Operators turn this knob with two fingers while looking through a microscope, so it must be easy to find and turn by feel. It moves a slide sideways by 0.4 mm a turn.

Datum: the face that stops against a circlip on the shaft, with distances outward. The shaft is 3.97 mm in diameter and ends at 5.5 mm; a flat on it runs from 1.0 mm to that end. Washers up to 9 mm across lie just inside the datum, and the fixed block's face is 1.8 mm inside it. The outer face carries a foil disc 21.9 mm across and 0.3 mm thick. The shaft's axis is 42 mm above the platen.

Running torque is about 30 mN m; fingers may press up to 40 N at the rim against a stop. Wiped with isopropanol. One per unit, 300 a year.

A large rim makes fine moves easier. At 38.6 mm across, 30 mN m needs only 30 / 19.3 = 1.6 N from the fingers, and one degree moves the rim by 0.34 mm. The radius also stays well clear of the platen, 42 mm below the axis.

I turn it from 6061-T6 and clear anodise it. The grip is a straight knurl cut with a fine hob: 127 teeth, 0.62 mm deep. The outer edge is rounded to 1.2 mm for the fingers.

The knob is 9.5 mm long. Its back reaches 1 mm inside the datum, round the washers in a 9.5 mm recess, and stays 0.8 mm off the block. An M3 set screw 2.7 mm from the datum bears on the shaft's flat. Its thread runs only out to a radius of 8 mm; beyond that a 3.2 mm hole lets screw and key through. A recess 0.8 mm deep holds the disc below the rim.

CAD program (FreeCAD, mm):

```python
"""Y knob."""

import math

import FreeCAD as App
import Part
from FreeCAD import Vector

LEAD_IN = 0.3  # chamfer at the mouth of a seat and at a shaft's end
BED_PLATE_T = 0.91
JOURNAL_D = 4
WASHER_T = 0.5
PTFE_T = 0.8
PTFE_ROOM = 9.5
CIRCLIP_T = 0.4
BLOCK_T = 13
BLOCK_RECESS = 5  # for the collar, its springs and two washers
BUSH_PROUD = 0.1  # of the aluminium round it, so that the thrust is taken on bronze
BLOCK_FACE = BED_PLATE_T + BLOCK_T
RECESS_FLOOR = BED_PLATE_T + BLOCK_RECESS
BUSH_END, BUSH_FACE = RECESS_FLOOR - BUSH_PROUD, BLOCK_FACE + BUSH_PROUD
PTFE_SEATS = (BUSH_END - PTFE_T, BUSH_FACE)
WASHER_SEATS = (PTFE_SEATS[0] - WASHER_T, PTFE_SEATS[1] + PTFE_T)
KNOB_SEAT = WASHER_SEATS[1] + WASHER_T + CIRCLIP_T  # the groove's outer flank; the knob goes on up to the circlip
KNOB_SCREW_AT = 18.4
Y_KNOB = (38.6, 9.5, 1, 1.2)  # d, length, recess, rounding
KNOB_CHAMFER = 0.6
KNURL_MODULE, KNURL_DEPTH, KNURL_CREST, KNURL_ROOT = 0.3, 0.62, 0.22, 0.13
CREST_CLEAR = 0.05  # the turned edges run out this far over the crests
KNOB_TAPPED, KNOB_SCREW_HOLE = 8, 3.2  # the radius to which the set screw has thread, and the hole beyond it
DISC_D, DISC_RECESS = 22.2, 0.8
X, Z = Vector(1, 0, 0), Vector(0, 0, 1)


def about(size, middle=0):
    return middle - size / 2, middle + size / 2


def bore(mouth, outward, d, depth):
    return Part.makeCylinder(d / 2, depth, mouth, -outward)


def knurl_teeth(d):
    return round(d / KNURL_MODULE) - 2


def knurl_outline(d, z):
    """The crests and roots of a straight knurl."""
    step = 180 / knurl_teeth(d)
    lands = [(d / 2, KNURL_CREST), (d / 2 - KNURL_DEPTH, KNURL_ROOT)] * knurl_teeth(d)
    return [App.Rotation(Z, k * step).multVec(Vector(r, y, z)) for k, (r, land) in enumerate(lands) for y in about(land)]


def turned_blank(r, bottom, top, rounding):
    """The knob's turned envelope, chamfered below and rounded above."""
    start, end = Vector(r, 0, top - rounding), Vector(r - rounding, 0, top)
    bulge = rounding * math.sqrt(0.5)
    middle = Vector(r - rounding + bulge, 0, top - rounding + bulge)
    lower = Part.makePolygon([
        Vector(0, 0, bottom),
        Vector(r - KNOB_CHAMFER, 0, bottom),
        Vector(r, 0, bottom + KNOB_CHAMFER),
        start,
    ])
    upper = Part.makePolygon([end, Vector(0, 0, top), Vector(0, 0, bottom)])
    profile = Part.Wire(lower.Edges + [Part.Arc(start, middle, end).toShape()] + upper.Edges)
    # start the turn at -x, where the knurl has a root, so that the seam crosses no crest
    profile.rotate(Vector(), Z, 180)
    return Part.Face(profile).revolve(Vector(), Z, 360)


def knob(d, length, recess, rounding):
    """The face that stops on the circlip lies on z = 0."""
    r, top = d / 2 + CREST_CLEAR, length - recess
    outline = knurl_outline(d, -recess)
    knurled = Part.Face(Part.makePolygon(outline + outline[:1])).extrude(Vector(0, 0, length))
    part = knurled.common(turned_blank(r, -recess, top, rounding))
    mouth = Vector(r, 0, KNOB_SCREW_AT - KNOB_SEAT)
    for tool in (
        bore(Vector(0, 0, top), Z, DISC_D, DISC_RECESS),
        bore(Vector(0, 0, top), Z, JOURNAL_D, length),
        bore(Vector(), Z, PTFE_ROOM, recess),
        Part.makeCone(JOURNAL_D / 2 + LEAD_IN, JOURNAL_D / 2, LEAD_IN),
        bore(mouth, X, 3, r),
        bore(mouth, X, KNOB_SCREW_HOLE, r - KNOB_TAPPED),
    ):
        part = part.cut(tool)
    return part


result = knob(*Y_KNOB)
Part.show(result)
```
